Outer cover of a six-sided robot tile, opened for service. Datum: tile axis, rim of the base at z = 0, angles from +x.

- Base rim: 48 mm edges, upright inner face 38.7 mm from the axis.
- Base hooks: two, 3.6 mm wide, ±12 mm on the wall at −60°; tops at z = 3.2, fronts 38.8 mm from the axis, noses 1.2 high pointing outward to 40.5 mm.
- M2 insert at radius 41, 90°.
- Capacitor pack to carry inside: 46 x 34 x 4 mm, x from −19.5, centred on y = 3.5. It has 0.75 mm of room over parts below. Its leads need an anchor at (27.2, −15.5).
- Main board: 46 mm across, screwed down at radius 20.6, at 36°, 84°, 204° and 324°; top at z = −3.
- Range sensor at (−10, −16.5) looks out through the lid, by a hood 8.6 x 5.4 mm.
- Edge board behind each wall: 13.5 mm long, back 3.4 mm inside the sloping face (20.9°), top 2.5 mm down it. A pen pushes it inward.
- Load: 50 N thumb, mid-face.
- Twenty a year.

The thumb decides the inside. The top is 1.6 mm thick, and as a clamped plate of 39 mm radius at 2.5 GPa it would sink about 1.6 mm under 50 N. The pack has 0.75. Five posts therefore stop 0.1 mm above the main board and land on it first.

The range sensor must see through the lid, so I print it in clear resin, with its top on the plate. A pocket for the hood leaves a 0.8 mm window, polished on both faces; the rest stays frosted.

Two windows in the 1.5 mm side wall take the hooks, and one screw sits in a 2 mm deep well in the far corner. Along each wall, three gussets back the base's rim, and two keepers reach down behind the edge board to take the pen's push. A slit cleat grips the pack's leads. Two opposite finger notches, 9 mm wide, help lift the lid. They are 0.6 mm deep at the rim, where 0.9 mm of the wall is left, and run out 4 mm above it, so their faces lean 8.5° out over the fingertips. With the deep end at the top they would lean 8.5° away, and fingers would slip off more easily than from the plain wall.

The model, in CadQuery:

```python
"""Hexagon lid. z = 0 is the base's rim; the helpers for walls count heights from the tile's floor, DEPTH below it."""

import math
import cadquery as cq

HEXAGON, PENTAGON = 6, 5
EDGE = 48
GOLDEN = (1 + math.sqrt(5)) / 2
RIM_HEIGHT = {HEXAGON: EDGE * GOLDEN**2 * math.sqrt(3) / 2, PENTAGON: EDGE * math.sqrt(12.5 + 4.1 * math.sqrt(5)) / 2}  # above the centre of the ball that such tiles close into
APOTHEM = {n: EDGE / 2 / math.tan(math.pi / n) for n in RIM_HEIGHT}
LEAN = {n: math.degrees(math.atan(APOTHEM[n] / RIM_HEIGHT[n])) for n in RIM_HEIGHT}  # every wall points at the ball's centre
DEPTH, EDGE_ROUND = 14, 0.3
SLOT_Y = -6.5
SLOT_W = 3.2
BED_AT = 2.6  # an edge board lies on a raised bed, so far behind the wall's face
RAMP_AT = 1.2
LEAD_IN = 0.3
PLAY = 0.15  # a side, on printed faces
LUG_X = {HEXAGON: 12, PENTAGON: 10}
LUG_W = 3.6
LUG_H = 3.2
NOSE_H = 1.2
LID_POST_R = {HEXAGON: 41, PENTAGON: 33}
LID_H, LID_INSET, LID_WALL = 5, 1.1, 1.5
SILL_LAND, SILL_DROP = 0.6, 0.6
LID_TOP = 1.6
NOTCH_WALLS, NOTCH_W, NOTCH_H, NOTCH_DEPTH = {HEXAGON: (0, 3), PENTAGON: ()}, 9, 4, 0.6  # two opposite finger notches, deepest at the rim, so that their faces overhang the fingertips
GUSSET_X, GUSSET_W, GUSSET_FOOT, GUSSET_ROOT = 15.5, 1.5, 1, 2.4
KEEPER_X, KEEPER_W, HOOK_L, HOOK_T = 6.9, 2.2, 2.5, 1.5
STOP_L, STOP_W, STOP_GAP = 3, 1.8, 0.1
STOP_POSTS = ((-3.6, -14.7, 0), (14.5, -15.2, 0), (6, 21.7, 0), (-2, 21.7, 0), (-20.7, -3.8, 90))  # x, y and turn
CLEAT_Y, CLEAT_W, CLEAT_H = -15.5, 3, 2.8  # both leads of the pack are pressed into its slit and bedded in silicone
LID_BOSS_D, LID_HOLE_D, WELL_D, WELL_DEPTH = 7, 2.4, 4.6, 2
RANGE_AT = (-10, -16.5)
HOOD_L = 8.6
HOOD_W = 5.4
WINDOW_T = 0.8
BOARD_T = 1.2
BOARD_Z = 9.8  # the main board's underside, above the tile's floor
EDGE_BOARD_W = 9
EDGE_BOARD_T = 0.8
EDGE_BOARD_Y = -7
LEAD_D = 0.6
PACK_LANE_X = 27.2


def polar(radius, angle):
    return radius * math.cos(math.radians(angle)), radius * math.sin(math.radians(angle))


def wall_angle(n, k):
    return 360 / n * k


def apothem_at(n, z, inside=0):
    """From the tile's axis to the wall at height z, or to a face that lies so far inside the wall."""
    return APOTHEM[n] - (DEPTH - z) * math.tan(math.radians(LEAN[n])) - inside / math.cos(math.radians(LEAN[n]))


def in_wall(n, y, inside):
    """A point of wall 0's section, so far up its slope and so far inside its face: its distance from the tile's axis, and its height."""
    c, s = polar(1, LEAN[n])
    return APOTHEM[n] + y * s - inside * c, DEPTH + y * c + inside * s


def across(n, k, x):
    """The plane of a section through wall k, so far from its middle."""
    angle = wall_angle(n, k)
    return cq.Workplane(cq.Plane(
        origin=(*polar(x, angle - 90), 0),
        xDir=(*polar(1, angle), 0),
        normal=(*polar(1, angle - 90), 0),
    ))


def ramp_foot(n):
    """The foot of the upright inner face of the base's rim: its distance from the tile's axis, and its height."""
    return in_wall(n, SLOT_Y + SLOT_W / 2, RAMP_AT)


def outline(n, apothem):
    return [polar(apothem / math.cos(math.pi / n), wall_angle(n, k + 0.5)) for k in range(n)]


def lid_post_at(n):
    return polar(LID_POST_R[n], wall_angle(n, 1.5))


n = HEXAGON

outside, ceiling = APOTHEM[n] - LID_INSET, LID_H - LID_TOP
inside, sill, head = outside - LID_WALL, LUG_H - NOSE_H - PLAY, LUG_H + PLAY
board_top, behind = EDGE_BOARD_Y + EDGE_BOARD_W / 2, BED_AT + EDGE_BOARD_T + PLAY
shoulder, (throat, roof), tip = ramp_foot(n)[0] - PLAY, in_wall(n, board_top + PLAY, behind), board_top - HOOK_L
spigot = [(shoulder - LEAD_IN, roof), (shoulder, roof + LEAD_IN), (shoulder, DEPTH), (inside, DEPTH), (inside, DEPTH + ceiling)]  # at the tile's heights
gusset = [*spigot, (inside - GUSSET_ROOT, DEPTH + ceiling), (shoulder - GUSSET_FOOT, roof)]
keeper = [*spigot, (apothem_at(n, DEPTH + ceiling, behind + HOOK_T), DEPTH + ceiling), in_wall(n, tip, behind + HOOK_T),
          in_wall(n, tip, behind + LEAD_IN), in_wall(n, tip + LEAD_IN, behind), (throat, roof)]

lid = (
    cq.Workplane("XY")
    .polyline(outline(n, outside)).close()
    .extrude(LID_H)
    .edges("|Z or >Z").fillet(EDGE_ROUND)
)

# the hollow, less the screw's boss
boss = (
    cq.Workplane("XY")
    .pushPoints([polar(LID_POST_R[n] + LID_BOSS_D, wall_angle(n, 1.5))])
    .slot2D(3 * LID_BOSS_D, LID_BOSS_D, wall_angle(n, 1.5))
    .extrude(ceiling)
)
hollow = cq.Workplane("XY").polyline(outline(n, inside)).close().extrude(ceiling).cut(boss)
lid = (
    lid.cut(hollow)
    .faces(">Z").workplane(origin=(0, 0, LID_H))
    .pushPoints([lid_post_at(n)])
    .cboreHole(LID_HOLE_D, WELL_D, WELL_DEPTH)
)

# windows for the lugs
window = [(inside, sill - SILL_DROP), (outside - SILL_LAND, sill), (outside, sill), (outside, head), (inside, head)]
for x in (-LUG_X[n], LUG_X[n]):
    lid = lid.cut(across(n, -1, x).polyline(window).close().extrude(LUG_W / 2 + PLAY, both=True))

# finger notches
notch = [(outside, 0), (outside, NOTCH_H), (outside - NOTCH_DEPTH, 0)]
for k in NOTCH_WALLS[n]:
    lid = lid.cut(across(n, k, 0).polyline(notch).close().extrude(NOTCH_W / 2, both=True))

for section, width, row in ((gusset, GUSSET_W, (-GUSSET_X, 0, GUSSET_X)), (keeper, KEEPER_W, (-KEEPER_X, KEEPER_X))):
    profile = [(r, z - DEPTH) for r, z in section]
    for k in range(n):
        for x in row:
            lid = lid.union(across(n, k, x).polyline(profile).close().extrude(width / 2, both=True))

# stop posts
stop_z = BOARD_Z + BOARD_T + STOP_GAP - DEPTH
post = (
    cq.Workplane("XY")
    .box(STOP_L, STOP_W, ceiling - stop_z, centered=(True, True, False))
    .edges("|Z").fillet(2 * LEAD_IN)
)
for x, y, turn in STOP_POSTS:
    lid = lid.union(post.rotate((0, 0, 0), (0, 0, 1), turn).translate((x, y, stop_z)))

# cleat
cleat = (
    cq.Workplane("XY")
    .box(CLEAT_W, CLEAT_W, CLEAT_H, centered=(True, True, False))
    .edges("|Z").fillet(LEAD_IN)
    .cut(cq.Workplane("XY").box(LEAD_D, CLEAT_W, CLEAT_H, centered=(True, True, False)))
)
lid = lid.union(cleat.translate((PACK_LANE_X, CLEAT_Y, ceiling - CLEAT_H)))

# pocket for the hood; its floor is the range sensor's window
pocket = (
    cq.Workplane("XY", origin=(*RANGE_AT, ceiling))
    .rect(HOOD_L + 2 * PLAY, HOOD_W + 2 * PLAY)
    .extrude(LID_TOP - WINDOW_T)
)
lid = lid.cut(pocket)

result = lid
```
